This is the lower half of a bench pump's housing; it carries a vibrating 0.3 kg pump and closes against a 158 × 90 mm lid. Measured from the centre of the seam plane, M3 lid screws come down at (±74, ±40) mm. The lid has a 1.5 mm wide groove centred 1.75 mm inside its outline and stepping inside the screws, with a foam cord lying 1 mm up in it. The pump's four M3 mounts stand at (−68, −18.5), (−68, 9.5), (−9, −28.5) and (−9, 19.5), on faces 32.65 mm below the seam, and its lowest point is 34.3 mm below. A power socket with an 8 mm body passes through the +X end wall at y = −12, 11 mm below the seam. Cooling air must enter under the motor, around (0, −4.5). The box stands on four stick-on rubber feet, 20 mm across and centred at (±64.5, ±34.5), which hold its floor 4 mm above the bench. Rooms are at 5 to 40 °C, and 3,000 are needed a year.

A tray with posts, bosses and vents in one piece, 3,000 times a year, suits an injection mould. I use ABS, with 1° draft on the sides. The floor is 3 mm and the walls 3.3 mm, so the part cools evenly. The corner posts would be thick lumps, so I core them from below and leave 2 mm under each 7 mm insert hole. The floor's inner face lies 38 mm below the seam, 3.7 mm clear of the pump. That makes the pump bosses only 5.35 mm tall, so their insert holes run 1 mm into the floor. A tongue 1.6 mm high enters the lid's groove and presses the cord by 0.6 mm. Ten slots, 28 × 2.5 mm, let air in under the motor and form in the direction the mould opens. The socket's hole lies across that direction, so it is drilled afterwards at 8.2 mm, which saves a slide.

CAD program (CadQuery, mm):

```python
"""Base."""

from math import radians, tan
import cadquery as cq

BOX_L, BOX_W, BOX_R = 158, 90, 5.5
FOOT_H = 4
BASE_H = 41
WALL, LID_WALL, LEDGE = 3, 3.5, 0.3
DRAFT = 1
FINE_DRAFT = 0.6
SEAM_Z = FOOT_H + BASE_H
SIGNS = [(-1, -1), (1, -1), (1, 1), (-1, 1)]
POST_X, POST_Y = 74, 40
POSTS = [(i * POST_X, j * POST_Y) for i, j in SIGNS]
TONGUE_H = 1.6
SOCKET_Y, SOCKET_Z = -12, 34  # in the far end wall
VENT_W, VENT_PITCH, FLOOR_VENTS, FLOOR_VENT_L = 2.5, 6, 10, 28  # air enters under the motor
M8_HOLE = 8.2
PUMP_X, PUMP_Y, PUMP_Z = -45, -4.5, 33.5
EAR_X = 36
TAIL_EAR_X = -23
EARS = [(TAIL_EAR_X, -14), (TAIL_EAR_X, 14), (EAR_X, -24), (EAR_X, 24)]
EAR_Y = 18.4
SLEEVE_L = 5.5
BOSS_Z = PUMP_Z - EAR_Y - SLEEVE_L / 2
MOUNTS = [(PUMP_X + x, PUMP_Y + z) for x, z in EARS]


def slope(length, angle=DRAFT):
    return length * tan(radians(angle))


def pegs(points, d, z0, z1, draft=FINE_DRAFT):
    """Bosses or cored holes, d across at z0, that narrow toward z1."""
    return cq.Workplane("XY", origin=(0, 0, z0)).pushPoints(points).circle(d / 2).extrude(z1 - z0, taper=draft)


def room(inset):
    """The outline that runs inset from the box's sides and inside its corner posts."""
    x, y = BOX_L / 2 - inset, BOX_W / 2 - inset
    return (
        cq.Sketch()
        .rect(2 * x, 2 * y)
        .rarray(2 * POST_X + 10, 2 * POST_Y + 10, 2, 2)
        .rect(14 + 2 * inset, 14 + 2 * inset, mode="s")
        .reset()
        .vertices(cq.selectors.BoxSelector((1 - x, 1 - y, -1), (x - 1, y - 1, 1)))
        .fillet(2 + inset)
        .reset()
        .vertices(">X or <X or >Y or <Y")
        .fillet(4.5 - inset)
        .reset()
    )


def seal_band(width, height):
    outer = cq.Workplane("XY").placeSketch(room((LID_WALL - width) / 2)).extrude(height)
    inner = cq.Workplane("XY").placeSketch(room((LID_WALL + width) / 2)).extrude(height)
    return outer.cut(inner)


SOCKET = cq.Location(
    (BOX_L / 2 + LEDGE - slope(SEAM_Z - SOCKET_Z), SOCKET_Y, SOCKET_Z - SEAM_Z),
    (0, 90 + DRAFT, 0),
)

floor = WALL - BASE_H
rim = cq.Sketch().rect(BOX_L + 2 * LEDGE, BOX_W + 2 * LEDGE).vertices().fillet(BOX_R + LEDGE).reset()
base = cq.Workplane("XY").placeSketch(rim).extrude(-BASE_H, taper=DRAFT).edges("<Z").fillet(0.6)
base = base.cut(cq.Workplane("XY").placeSketch(room(WALL)).extrude(floor, taper=DRAFT))
base = base.union(seal_band(1.1, TONGUE_H))

# insert holes, and posts cored from below
base = base.cut(cq.Workplane("XY").pushPoints(POSTS).circle(2).extrude(-7))
base = base.cut(pegs(POSTS, 6, -BASE_H, -9))

# pump bosses
boss_top = BOSS_Z - SEAM_Z
base = base.union(pegs(MOUNTS, 8.5, floor, boss_top))
base = base.cut(
    cq.Workplane("XY", origin=(0, 0, floor - 1)).pushPoints(MOUNTS).circle(2).extrude(boss_top - floor + 1)
)

# vents under the motor
base = base.cut(
    cq.Workplane("XY", origin=(0, PUMP_Y, -BASE_H))
    .rarray(VENT_PITCH, 1, FLOOR_VENTS, 1)
    .slot2D(FLOOR_VENT_L, VENT_W, 90)
    .extrude(WALL, taper=DRAFT)
)

base = base.cut(cq.Workplane(cq.Plane(SOCKET)).circle(M8_HOLE / 2).extrude(1.5 * WALL, both=True))

result = base
```
